Along an 840 mm slide, a cover closes the rear side and half the top, leaving a slot for two moving tables; x is measured from mid-length, y from the centreline and z from the module's underside. It stands on the bed at z = 22 against a face at y = 67.5, with M3 threads every 136 mm at z = 27, and must clear carriages that reach y = 61 with their tops at z = 61 and screw heads on these up to z = 65, their 52 mm wide necks in the slot, and table ledges passing at z = 73. A steel strip, 70 mm wide and 0.15 mm thick, lies on it at z = 71.5, held by magnet tape 5 × 1.5 mm, and a grease gun must reach the carriages' nipples, which stand at x = ±254, z = 56 when the carriages are at home, without the cover coming off. Belt housings close both ends at x = ±420, and the cover must not touch them. 150 a year are needed; the same profile should serve the front, where M3 threads are wanted at z = 57.3, and longer slides.

One profile for both sides and several lengths calls for an extrusion in 6063-T6, sawn to 839.4 mm, drilled in a jig and anodised.

The skin is 2.5 mm thick and turns over the top with a 6 mm radius at z = 72. The lip ends at y = 28. This leaves 2 mm beside the 52 mm neck and gives the strip 7 mm to lie on at each side. A recess 0.5 mm deep keeps the strip below the top face, and a groove under it takes the magnet tape.

An inner rib thickens the side to 6.5 mm. At the front it holds the M3 threads, and it still clears the carriages by 2.5 mm.

Two 10 mm ports at x = ±254 let the grease gun in. Their 12 mm countersinks let a blanking plug lie flush. Seven countersunk M3 screws hold the lower edge.

CAD program (build123d, mm):

```python
"""Rear cover. Its two ports face the grease nipples when the carriages are at home."""

from dataclasses import dataclass
from build123d import *

home_x = 285
m3_clear = 3.4
body_l, body_w, body_r = 840, 140, 6
body_h, skin = 72, 2.5
end_x, side_y = body_l / 2, body_w / 2
trim_x = end_x - 0.3  # the cover stops 0.3 short of the belt housing at each end
seat_z = 22
step_z = 22
side_screw_z, side_screw_pitch = 27, 136
block_h = 24
block_x = 31
recess_y = 36.25
recess_h, lip_y, lip_t = 0.5, 28, 4
rib_t, rib_h = 6.5, 8  # carries the M3 threads where the profile serves as the front cover
magnet_y, magnet_w, magnet_t = 32, 5, 1.5
slider_z = seat_z + block_h
gallery_x = -block_x
gallery_z = 10
port_d = 10
port_sink = 12
track_z = 46
track_screw_z = 11.3
COARSE = {2.5: 0.45, 3: 0.5, 4: 0.7, 5: 0.8, 6: 1}
PY = (0, 1, 0)


@dataclass
class Holes:
    """Like holes that open on one face: drilled, tapped or reamed, with a countersink or a counterbore (diameter, depth)."""

    name: str
    kind: str
    d: float
    depth: float
    face: tuple
    at: list
    through: bool = False
    sink: float = 0
    seat: tuple = ()
    run: float = 0  # the drilled depth, where it is not the usual one

    @property
    def pitch(self):
        return COARSE[self.d]

    @property
    def drill_d(self):
        return round(self.d - {"drill": 0, "ream": 0.2}[self.kind] if self.kind != "tap" else self.d - self.pitch + 0.001, 1)

    @property
    def drill_depth(self):
        return self.run or self.depth + (0 if self.through or self.kind == "drill" else 1 if self.kind == "ream" else 2.5 * self.pitch)

    def places(self, lift=0):
        """Where a screw or pin sits in each hole, so far above the face."""
        return [Location(Plane(at, z_dir=self.face)) * Pos(0, 0, lift) for at in self.at]


def grid(xs, ys, zs):
    return [(x, y, z) for x in xs for y in ys for z in zs]


def pair(offset):
    return (-offset, offset)


def spaced(pitch, count):
    return [pitch * (k - (count - 1) / 2) for k in range(count)]


side_xs = spaced(side_screw_pitch, 7)
side_holes = Holes("fixing holes", "drill", m3_clear, skin, PY, grid(side_xs, [0], [side_screw_z - step_z]), True, sink=6.8)
side_ports = Holes("grease ports", "drill", port_d, rib_t, PY, grid(pair(home_x + gallery_x), [0], [slider_z + gallery_z - step_z]), True, sink=port_sink)


def outline(points):
    """A sketch through corners (u, v), or (u, v, radius) where they are rounded."""
    turn = sum(a[0] * b[1] - a[1] * b[0] for a, b in zip(points, [*points[1:], points[0]]))
    with BuildSketch() as sketch:
        Polygon(*[p[:2] for p in (points if turn > 0 else points[::-1])], align=None)
        for u, v, radius in (p for p in points if len(p) == 3 and p[2]):
            fillet(sketch.vertices().sort_by_distance((u, v, 0))[0], radius)
    return sketch.sketch


def spun(profile):
    """A solid of revolution about z from its (radius, z) profile."""
    with BuildPart() as solid:
        revolve(Plane.XZ * outline(profile), Axis.Z)
    return solid.part


def cut_holes(*patterns):
    """Cuts hole patterns into the part that is being built."""
    for holes in patterns:
        r, core = holes.d / 2, holes.drill_d / 2
        sink = holes.sink / 2 or (r + 0.3 if holes.kind == "ream" else 0)
        mouth = [(holes.seat[0] / 2, 0), (holes.seat[0] / 2, -holes.seat[1]), (r, -holes.seat[1])] if holes.seat else [(sink, 0), (r, r - sink)] if sink else [(r, 0)]
        point = [(0, -holes.depth)] if holes.through else [(core, -holes.depth), (core, -holes.drill_depth), (0, -holes.drill_depth - 0.6 * core)]
        with Locations(*holes.places()):
            add(spun(list(dict.fromkeys([(0, 0), *mouth, (r, -holes.depth), *point]))), mode=Mode.SUBTRACT)


def side_cover_section():
    """Seen along x, from the cover's lower outer edge."""
    top, lip, recess, magnet = body_h - step_z, lip_y - side_y, recess_y - side_y, magnet_y - side_y
    shelf, rib = top - recess_h, track_z + track_screw_z - step_z
    groove = [(magnet + magnet_w / 2, shelf), (magnet + magnet_w / 2, shelf - magnet_t), (magnet - magnet_w / 2, shelf - magnet_t), (magnet - magnet_w / 2, shelf)]
    under = [(lip, shelf, 0.4), (lip, top - lip_t, 0.4), (recess + 1, top - lip_t), (recess + 3, top - skin), (-skin, top - skin, body_r - skin)]
    thread_rib = [(-skin, rib + rib_h / 2 + 2), (-rib_t, rib + rib_h / 2), (-rib_t, rib - rib_h / 2), (-skin, rib - rib_h / 2 - 2)]
    return [(0, 0), (0, top, body_r), (recess, top), (recess, shelf), *groove, *under, *thread_rib, (-skin, 0)]


def side_cover(*patterns):
    with BuildPart() as cover:
        extrude(Plane.YZ * outline(side_cover_section()), trim_x, both=True)
        cut_holes(*patterns)
    return cover.part


result = side_cover(side_holes, side_ports)
```
